A straight steel bar clamps a row of four capacitors from the side. Between bar and cans we need something soft, which you are to design.

The cans are 76.9 mm in diameter and weigh 0.84 kg each. Their axes are 84 mm apart, and the middle of the row is the middle of the bar. When the bar's bolts are tight, its face stands 8.05 mm from the nearest line of every can. That face offers 350 mm of length between two posts, and 27 mm along the cans' axes.

A can of that diameter should be pressed with 60 to 80 N, and one a few tenths thicker or thinner not very differently. The cans are live under a thin sleeve and the bar is earthed, so keep 8 mm between them. Pumps shake the drive at 10 to 55 Hz, and the part should damp the cans. It must keep its pressure for years in air of 50 °C or more.

There are two bars in a drive, hence 4,000 pieces a year.

I need a steady push on four cans from one rigid bar, with damping and 8 mm of insulation. One strip of silicone, 40 Shore A, gives all three, and silicone keeps its spring well in warmth. It is die-cut from self-adhesive sheet, so it stays on the bar during assembly.

The strip is 10 mm thick. In the 8.05 mm gap each can sinks in by 1.95 mm, a fifth, and the steel stays 8 mm away. A can that is 0.3 mm off changes the squeeze by 15% and the force by about a quarter.

The width of 16 mm sets the force. A can touches about 24 mm of the length, at a mean squeeze of 13%. With a stiffness near 1.5 N/mm² that gives 0.13 × 1.5 × 24 × 16 = 75 N, to be confirmed by measurement.

At 310 mm long, the strip runs 29 mm past the axes of the outer cans, which therefore bear on it as fully as the inner ones. Damping is to be tested on a shaker.

CAD program (CadQuery, mm):

```python
"""Clamp pad."""

import cadquery as cq

CLAMP_PAD = (310, 16, 10)


def make_clamp_pad():
    return (
        cq.Workplane("XY")
        .box(*CLAMP_PAD, centered=(True, True, False))
        .edges("|Z")
        .fillet(3)
    )


result = make_clamp_pad()
```
